After a vacuum switch is sealed, a plastic guide is slipped over its stem. This part then holds the guide to the steel end plate and keeps it from turning.

From the plate's outer face:
- Guide flange: 48 mm across, 4.45 mm high.
- On it stands a ring, 39.9 mm across, with three lugs 5.5 mm wide out to 21.9 mm radius, all up to +5 mm. The ring's face must stay visible.
- Outside each lug is a pocket, 5.4 mm wide, from 21.9 mm radius outward and down to +1.55 mm.
- The guide may stand at any angle to the plate.
- Twist on the guide: 20 Nm.
- The plate is 2.5 mm thick, flat to 100 mm across, with vacuum behind it. No holes, and no furnace heat near the plastic.
- Room: 70 mm across, 6 mm high.

Yearly need: 20,000.

With no holes and no furnace, spot welding is left. A thin hat of 304L, 0.6 mm thick, welds to the steel plate with little heat. Because the foot is round and plain, the hat can be turned to suit the guide before it is welded.

The foot is 64 mm across and has eight welds on a 60 mm circle. At 20 Nm each carries 20 / 0.030 / 8 = 83 N. The collar is 52 mm across and clears the flange. The hat is 5 mm high, so its crown's underside sits at 4.4 mm and springs 0.05 mm on the 4.45 mm flange, which takes out the rattle.

A 40 mm opening leaves the guide's face in view. Three notches fit the lugs, and their metal isn't cut away: it is bent down as tabs 5.4 mm wide that enter the pockets. Lugs and tabs share the twist. The part is blanked, drawn and pierced, and a second blow lances the tabs.

The model, in OpenSCAD:

```openscad
// Guide retainer. Tabs and notches key it to the guide at whatever angle the
// stem was brazed; the welds then draw it down on the flange.

$fn = 144;
eps = 0.01;

STEM_D = 32;
FOOT_D = 64;
COLLAR_D = 52;
COLLAR_H = 5;
COLLAR_BORE = 40;
RETAINER_T = 0.6;
RETAINER_BEND = 1.2;  // inside radius
NOTCHES = 3;
NOTCH_W = 5.5;
TAB_R = 22;
TAB_W = 5.4;  // each notch's metal is bent down as a tab
TAB_H = 3;
NOTCH_R = TAB_R + 2 * RETAINER_T;
WELDS = 8;
WELD_CIRCLE = 60;
WELD_START = 30;
WELD_D = 2;
WELD_DENT = 0.15;

BEND_STEPS = 8;  // facets in each quarter bend

function arc(centre, r, from, to) = [
    for (i = [0 : BEND_STEPS])
        let (a = from + (to - from) * i / BEND_STEPS)
            centre + r * [cos(a), sin(a)]
];

// The retainer's opening: a round hole with a notch for each of the guide's lugs.
module notched_circle(diameter, reach) {
    circle(d = diameter);
    for (i = [0 : NOTCHES - 1])
        rotate(i * 360 / NOTCHES)
            translate([0, -NOTCH_W / 2])
                square([reach, NOTCH_W]);
}

module tab() {
    heel = [NOTCH_R, COLLAR_H - 2 * RETAINER_T];
    rotate([90, 0, 0])
        linear_extrude(TAB_W, center = true)
            polygon(concat(
                [[NOTCH_R + eps, COLLAR_H]],
                arc(heel, 2 * RETAINER_T, 90, 180),
                [[TAB_R, COLLAR_H - TAB_H],
                 [TAB_R + RETAINER_T, COLLAR_H - TAB_H]],
                arc(heel, RETAINER_T, 180, 90),
                [[NOTCH_R + eps, COLLAR_H - RETAINER_T]]
            ));
}

module sheet_profile() {
    outer_bend = RETAINER_BEND + RETAINER_T;
    foot = [COLLAR_D / 2 + RETAINER_BEND, outer_bend];
    shoulder = [COLLAR_D / 2 - outer_bend, COLLAR_H - outer_bend];
    polygon(concat(
        [[FOOT_D / 2, 0]],
        arc(foot, outer_bend, 270, 180),
        arc(shoulder, RETAINER_BEND, 0, 90),
        [[STEM_D / 2, COLLAR_H - RETAINER_T],
         [STEM_D / 2, COLLAR_H]],
        arc(shoulder, outer_bend, 90, 0),
        arc(foot, RETAINER_BEND, 180, 270),
        [[FOOT_D / 2, RETAINER_T]]
    ));
}

module retainer() {
    difference() {
        rotate_extrude()
            sheet_profile();
        translate([0, 0, -eps])
            linear_extrude(COLLAR_H + 2 * eps)
                notched_circle(COLLAR_BORE, NOTCH_R);
        for (i = [0 : WELDS - 1])
            rotate(WELD_START + i * 360 / WELDS)
                translate([WELD_CIRCLE / 2, 0, RETAINER_T - WELD_DENT])
                    cylinder(d = WELD_D, h = WELD_DENT + eps, $fn = 48);
    }
    for (i = [0 : NOTCHES - 1])
        rotate(i * 360 / NOTCHES)
            tab();
}

retainer();
```
